In a mask aligner, this part stands on the cast base and carries the lowest slide of the alignment stage, the saddle. Datum: middle of its sole; the saddle travels along y.

- Base: flat pad, y ±75 mm; M6 threads at x ±78, y ±63; 6 mm dowels standing 8 mm proud at (-55, -63) and (55, 63).
- Two crossed-roller rails, 100 long and 8 high: seats at height 37, backs at x ±51, y from -55 to 45. Their M3 screws stand 25 apart, 3.5 from the backs, and reach 5.1 below the seats.
- Saddle: underside at height 38. Its pocket, 166 long in y and with its ceiling at 46, must stop at ±10 travel.
- The saddle's clamp screw presses from -x at y 58 ±10, height 42.
- An M4 ball plunger, 9 long, points up at (0, 40).
- Weight carried: up to 120 N.
- Wiped with isopropanol; 40 a year.

The rails only run true if both seats and both backs agree, so the block is milled from 6061 and these four faces are cut in one set-up. The block is painted, but they stay bare.

A land 3 mm high carries the rails. Between them stands a shoulder 102 mm wide, whose flanks locate their backs. It is 146 mm long, so the saddle's 166 mm pocket meets its ends after (166 - 146) / 2 = 10 mm, and no separate stops are needed. The rails end at y 45. Beyond them the flank is free, and the clamp screw presses there over the whole travel.

The four M6 screws stand outside the land in counterbores 10 mm deep. On the top face, their 6 mm heads would hit the saddle, which passes 4 mm above. One dowel enters a round hole and the other a slot that points at it, so a small error in their spacing does not matter.

The model, in FreeCAD:

```python
"""Riser."""

import FreeCAD as App
import Part
from FreeCAD import Vector

UP = Vector(0, 0, 1)
DOWN = Vector(0, 0, -1)
PITCH = {2: 0.4, 3: 0.5, 4: 0.7, 5: 0.8, 6: 1, 8: 1.25, 10: 1.5, 12: 1.75}
CLEARANCE = {3: 3.4, 4: 4.5, 5: 5.5, 6: 6.6, 8: 9}
COUNTERBORE = {3: 6.5, 4: 8, 5: 9.5, 6: 11, 8: 15}
DOWEL_ROOM = 10


def both(size, middle=0):
    return middle - size, middle + size


def grid(xs, ys, z):
    return [Vector(x, y, z) for x in xs for y in ys]


PAD_HALF = 75
EDGE_R = 2
WAY_H = 8
WAY_HALF = 9
WAY_HOLE = 5.5
WAY_SCREWS = (-37.5, -12.5, 12.5, 37.5)
SCAN_WAY_Y = -5  # the lowest ways lie off centre, and leave their shoulder to the Y clamp
SCAN_WAY_SCREWS = [SCAN_WAY_Y + y for y in WAY_SCREWS]
SCAN_TRACK = 60
RISER_L, RISER_H, RISER_LAND = 220, 34, 3
RISER_SCREW_X, RISER_SCREW_Y, RISER_SCREW_SUNK = both(78), both(63), 10
RISER_DOWELS = tuple(zip(both(55), RISER_SCREW_Y))
PLUNGER_L = 9
Y_DETENT = (0, 40)


def block(x, y, z, radius):
    """A pad between the given limits, its upright corners rounded."""
    box = Part.makeBox(x[1] - x[0], y[1] - y[0], z[1] - z[0], Vector(x[0], y[0], z[0]))
    upright = [e for e in box.Edges if z[0] + 0.1 < e.CenterOfMass.z < z[1] - 0.1]
    return box.makeFillet(radius, upright)


def drill(part, points, d, depth, way=DOWN):
    return part.cut([Part.makeCylinder(d / 2, depth, p, way) for p in points])


def tap(part, points, size, depth):
    """Blind threads, with the tap drill three pitches deeper."""
    part = drill(part, points, size, depth)
    return drill(part, points, round(size - PITCH[size], 1), depth + 3 * PITCH[size])


def counterbore(part, points, size, depth, sunk):
    part = drill(part, points, CLEARANCE[size], depth)
    return drill(part, points, COUNTERBORE[size], sunk)


def dowel_seats(part, hole, slot):
    """Of two 6 mm dowels one finds a hole, the other a slot that points at it."""
    part = drill(part, [hole], 6, DOWEL_ROOM, UP)
    length, width = 8, 6.02
    along = (slot - hole).normalize()
    side = UP.cross(along) * (width / 2)
    start = slot - along * ((length - width) / 2)
    end = slot + along * ((length - width) / 2)
    seat = Part.Wire([
        Part.LineSegment(start - side, end - side).toShape(),
        Part.Arc(end - side, slot + along * (length / 2), end + side).toShape(),
        Part.LineSegment(end + side, start + side).toShape(),
        Part.Arc(start + side, slot - along * (length / 2), start - side).toShape(),
    ])
    return part.cut(Part.Face(seat).extrude(UP * DOWEL_ROOM))


land = RISER_H + RISER_LAND
riser = block(both(RISER_L / 2), both(PAD_HALF), (0, RISER_H), 3)
riser = riser.makeFillet(EDGE_R, [e for e in riser.Edges if e.CenterOfMass.z > RISER_H - 0.01])
# Land and shoulder of the rails; the shoulder's ends stop the saddle
riser = riser.fuse([
    block(both(SCAN_TRACK), both(PAD_HALF - 2), (RISER_H, land), 3),
    block(both(SCAN_TRACK - WAY_HALF), both(PAD_HALF - 2), (RISER_H, land + WAY_H), 3),
]).removeSplitter()
riser = tap(riser, grid(both(SCAN_TRACK - WAY_HOLE), SCAN_WAY_SCREWS, land), 3, 7)
riser = tap(riser, [Vector(*Y_DETENT, land + WAY_H)], 4, PLUNGER_L + 1)
riser = counterbore(riser, grid(RISER_SCREW_X, RISER_SCREW_Y, RISER_H), 6, RISER_H, RISER_SCREW_SUNK)
riser = dowel_seats(riser, *[Vector(x, y, 0) for x, y in RISER_DOWELS])

result = riser
Part.show(result)
```
